Two starter batteries stand side by side in a sheet-steel box on a vehicle that works on rough ground. A clamp holds them down from above. Something on the floor must stop them sliding.

- Each battery has a base of 181 × 77 mm and weighs 5.6 kg.
- Their long sides run fore and aft, and their centres are 96 mm apart, equally spaced about the middle of the box.
- The clamp's M8 bolt comes up through the floor exactly midway between them.
- The floor is 377 mm across and 207 mm fore and aft inside, and is of 1.2 mm steel. The piece is welded to it.
- Jolts of 2 g, in any direction along the floor.
- Batteries must lift straight out.
- Ten a year.

The clamp does the holding, so the locator only needs a low edge round each battery. I laser cut one frame from 3 mm S235 with two windows and weld it to the floor. One piece keeps both batteries and the bolt in their right places, where separate strips would each need setting out.

Each window is 183 × 79 mm, which gives a battery 1 mm all round to drop in and lift out. A 2 g jolt pushes with 110 N, little for a 3 mm edge.

The frame measures 200 × 192 mm, so its outer borders are 8.5 mm wide and it fits the floor with 3 mm or more to spare at each end. The bar between the windows is 17 mm wide and has a 9 mm hole in its middle for the clamp's bolt.

The part in FreeCAD (millimetres):

```python
"""Battery locator."""

import FreeCAD as App
import Part
from FreeCAD import Vector

CLEAR = {3: 3.4, 4: 4.5, 5: 5.5, 6: 6.6, 8: 9, 10: 11, 12: 13.5, 16: 16.5}  # clearance holes
BATTERY, BATTERY_Y = (181, 77, 167), 48  # 12 V 18 Ah
LOCATOR = (200, 192, 3)


def rounded_plate(length, width, height, radius, y=0):
    plate = Part.makeBox(length, width, height, Vector(-length / 2, y - width / 2, 0))
    corners = [e for e in plate.Edges if e.BoundBox.ZLength > height / 2]
    return plate.makeFillet(radius, corners)


def make_battery_locator():
    locator = rounded_plate(*LOCATOR, 4)
    for y in (-BATTERY_Y, BATTERY_Y):
        locator = locator.cut(rounded_plate(BATTERY[0] + 2, BATTERY[1] + 2, LOCATOR[2], 4, y))
    return locator.cut(Part.makeCylinder(CLEAR[8] / 2, LOCATOR[2]))


result = make_battery_locator()
Part.show(result)
```
